Seal between a robot's connector panel and the cast box behind it. The box is flushed with clean air at about 2 mbar, which keeps solvent vapour away from the electrics, so leaks matter.

All from the middle of the panel:
- Panel: flat stainless sheet, 4 mm thick, 268 × 130.
- Box: milled face with an opening of 240 × 104, corners about 6 in radius.
- Six M5 screws in two rows: columns 127 apart, rows 118 apart.

The panel comes off now and then for service, and the seal should survive that. Paint mist and thinners reach its outer edge. Temperature 5 to 40 °C. 300 a year.

At 2 mbar the pressure is trivial; what counts is a closed line round the opening that six screws can squeeze evenly. A flat ring cut from sheet does this without a groove in the casting.

FKM stands up to oils and hydrocarbon thinners. Ketones and acetates swell it, and many paint thinners contain them, so a shop that uses them should look at the edge whenever the panel is off, and renew a swollen seal.

The sheet is 1.5 mm thick and is squeezed by a fifth, to 1.2 mm. That takes up milling marks and slight bowing of the panel between screws. The outline follows the panel. The opening is 242 × 106 mm, 1 mm clear of the box's edge on each side, so no rubber hangs into it. Holes of 5.5 mm leave at least 3.25 mm of rubber on either side, and the ring stays in one piece when it is lifted off.

The model, in CadQuery:

```python
"""Panel gasket."""

import cadquery as cq

GASKET_SHEET = 1.5
CLEAR = {3: 3.4, 4: 4.5, 5: 5.5, 6: 6.6, 8: 9, 10: 11, 12: 13.5, 16: 18.5}  # clearance holes
JBOX_OPEN_W, JBOX_OPEN_H = 240, 104
PANEL_W = 268
PANEL_H = 130
PANEL_SCREWS = (127, 118, 3, 2)  # steps and counts


def slab(width, height, radius, thickness):
    return cq.Workplane("XY").rect(width, height).extrude(thickness).edges("|Z").fillet(radius)


result = (
    slab(PANEL_W, PANEL_H, 3, GASKET_SHEET)
    .cut(slab(JBOX_OPEN_W + 2, JBOX_OPEN_H + 2, 6, GASKET_SHEET))
    .faces(">Z")
    .workplane(origin=(0, 0, GASKET_SHEET))
    .rarray(*PANEL_SCREWS)
    .hole(CLEAR[5])
)
```
